A tunnelling machine's driver's roof has a post standing far outside the main frame, on a cross member that passes over the track. Two of these parts, side by side, prop that member from the frame.

Datum: x runs out from the frame side's outer face, z up from the floor.

- The frame side offers a flat face from z = 235 to 560.
- The cross member's flat underside is at z = 560.
- The post brings down 50 kN at x = 713, shared by the two props.
- Track shoes run past at x = 303, up to z = 520.
- A drive motor fills the space below z = 350 from x = 205 outward.
- Wet rock dust settles everywhere.
- 60 a year.

The prop has to reach as far out as it can, yet stay clear of the shoes and over the motor. That makes it a triangle: 310 mm tall at the frame, 285 mm along the cross member, with a sloping lower edge. It ends 18 mm short of the shoes, and above the motor's inner end its edge is already at about z = 447.

Each prop takes 25 kN at 713 mm, or 17.8 kNm. If it carried that alone at the frame, a 310 × 10 mm edge has 160 cm³ and sees 111 MPa, so 10 mm S355 is enough.

The two sharp corners are cut to 25 mm flats, which leaves metal for the weld to run round. It is one laser-cut blank with no folds or holes, welded along its two straight edges and painted with the frame.

The part in CadQuery (millimetres):

```python
"""Outrigger knee. x runs out from the frame's side, y up from the floor (the brief's z); the thickness lies along z."""

import cadquery as cq

RAIL_TOP = 560
KNEE_PLATE = (285, 10)
KNEE_Z = 250

reach, thickness = KNEE_PLATE

result = (
    cq.Workplane("XY")
    .polyline([(0, KNEE_Z), (25, KNEE_Z), (reach, RAIL_TOP - 25), (reach, RAIL_TOP), (0, RAIL_TOP)])
    .close()
    .extrude(thickness)
)
```
